Air drag on this piece holds a music box to its tempo: about 3,600 rpm when the spring is half wound. It sits on an upright 0.6 mm steel shaft, on a shoulder that is the datum. An arm crosses 4 mm above it, and the nearest wall stands 10.2 mm from the axis. Below, a wheel of 3.85 mm radius stands on edge, its centre 4.2 mm under the datum and 4.26 mm to one side; other walls end 2.5 mm under the datum. The shaft brings at most 0.013 N·mm. A wire from the box's lid will catch the piece in full spin, and then it should slip on the shaft rather than shock the fine gear teeth. It goes on by hand, in a dry box; 50,000 a year.

Slipping when caught rules out a fixed joint, so the fan holds by its own spring. It is one stamping of 0.3 mm brass C260. A crease folded at 35° takes the shaft from one side, and two tongues, 0.7 mm wide along the upper and lower edges, press it in from the other.

Drag counts most far from the axis, so the area is put there. The wings reach 9.7 mm out, which leaves 0.5 mm to the nearest wall, and their tips are 5 mm deep. The middle is only 3.3 mm deep, because the wheel's top comes within 0.35 mm of the datum. From 5.6 to 7.8 mm out the lower edge slopes down with the wheel's curve and keeps about 0.3 mm clear. The tips end 1.7 mm under the datum, above the low walls.

The speed that this area gives, and the torque at which the grip slips, are to be tested.

The model, in FreeCAD:

```python
"""Fan. Two springy tongues press the shaft into a crease between the wings.

It is drawn lying flat, with +Z up. On the shaft +Y is up: the shaft's shoulder is at Y = -1.65, and the shaft's axis runs along Y at X = 0, Z = 0.15.
"""

import FreeCAD as App
import Part
from FreeCAD import Vector
from math import cos, radians, sin, tan

PIVOT_D = 0.6
FAN_T = 0.3
FAN_R = 9.7
FAN_H = 3.3
FAN_TIP = (5.6, 7.8, 5)
CREASE, TONGUE_W, TONGUE_SLOT, TONGUE_ROOT, TONGUE_RISE = 35, 0.7, 0.4, 5.2, 4.3  # the fan's grip on its shaft


def on_arc(centre, radius, angle):
    """The point of an arc at an angle from straight up, clockwise."""
    return centre + Vector(radius * sin(radians(angle)), 0, radius * cos(radians(angle)))


def arc(centre, radius, start, end):
    """The start, middle and end points of an arc."""
    return [on_arc(centre, radius, angle) for angle in (start, (start + end) / 2, end)]


def profile(*runs):
    """A face bounded by arcs (three points) and corners (one point), joined by straight lines."""
    edges = []
    for run, following in zip(runs, runs[1:] + runs[:1]):
        if len(run) == 3:
            edges.append(Part.Arc(*run).toShape())
        edges.append(Part.LineSegment(run[-1], following[0]).toShape())
    return Part.Face(Part.Wire(edges))


def make_wing(outline):
    """A flat wing with its two outer corners rounded."""
    points = [Vector(x, y, 0) for x, y in outline]
    wing = Part.Face(Part.makePolygon(points + points[:1])).extrude(Vector(0, 0, FAN_T))
    corners = [
        e for e in wing.Edges
        if abs(abs(e.CenterOfMass.x) - FAN_R) < 1e-4 and abs(e.CenterOfMass.z - FAN_T / 2) < 1e-4
    ]
    return wing.makeFillet(0.2, corners)


BAND, HALF_H = FAN_H / 2 - TONGUE_W - TONGUE_SLOT, FAN_H / 2
CREASE_X = (PIVOT_D + FAN_T * cos(radians(CREASE))) / 2 / sin(radians(CREASE)) + 2 * FAN_T * tan(radians(CREASE / 2))
CREASE_L = (CREASE_X - 2 * FAN_T * tan(radians(CREASE / 2))) / cos(radians(CREASE)) - FAN_T * (2 * tan(radians(CREASE / 2)) + tan(radians(CREASE)))
WING = [(FAN_TIP[0], -HALF_H), (FAN_TIP[1], HALF_H - FAN_TIP[2]), (FAN_R, HALF_H - FAN_TIP[2]), (FAN_R, HALF_H)]
NECK = [(TONGUE_ROOT, HALF_H), (TONGUE_ROOT, HALF_H - TONGUE_W), (TONGUE_ROOT + 0.4, HALF_H - TONGUE_W), (TONGUE_ROOT + 0.4, BAND), (CREASE_X, BAND)]
FIRST_WING = [(-x, y) for x, y in WING + NECK + [(x, -y) for x, y in reversed(NECK)]]
SECOND_NECK = [(CREASE_X + 0.4, HALF_H), (CREASE_X + 0.4, BAND), (CREASE_X, BAND)]
SECOND_WING = WING + SECOND_NECK + [(x, -y) for x, y in reversed(SECOND_NECK)]

first_wing = make_wing(FIRST_WING)
second_wing = make_wing(SECOND_WING)

# The crease: down from the first wing, round the valley and up to the second wing
left, right = Vector(-CREASE_X, -BAND, -FAN_T), Vector(CREASE_X, -BAND, -FAN_T)
valley = Vector(0, -BAND, 3 * FAN_T * cos(radians(CREASE)) - FAN_T - CREASE_L * sin(radians(CREASE)))
crease = profile(
    arc(left, FAN_T, 0, CREASE),
    arc(valley, 2 * FAN_T, 180 + CREASE, 180 - CREASE),
    arc(right, FAN_T, -CREASE, 0),
    arc(right, 2 * FAN_T, 0, -CREASE),
    arc(valley, FAN_T, 180 - CREASE, 180 + CREASE),
    arc(left, 2 * FAN_T, CREASE, 0),
).extrude(Vector(0, 2 * BAND, 0))

# A tongue bends up from its root and runs on over the crease
hinge = Vector(-TONGUE_ROOT, HALF_H, 2 * FAN_T)
tip = on_arc(on_arc(hinge, 2 * FAN_T, 180 - TONGUE_RISE), TONGUE_ROOT + 0.6, 90 - TONGUE_RISE)
tongue = profile(
    arc(hinge, 2 * FAN_T, 180, 180 - TONGUE_RISE),
    [tip],
    [on_arc(tip, FAN_T, -TONGUE_RISE)],
    arc(hinge, FAN_T, 180 - TONGUE_RISE, 180),
).extrude(Vector(0, -TONGUE_W, 0))
second_tongue = tongue.mirror(Vector(0, 0, 0), Vector(0, 1, 0))

result = first_wing.multiFuse([tongue, second_tongue, crease, second_wing]).removeSplitter()
Part.show(result)
```
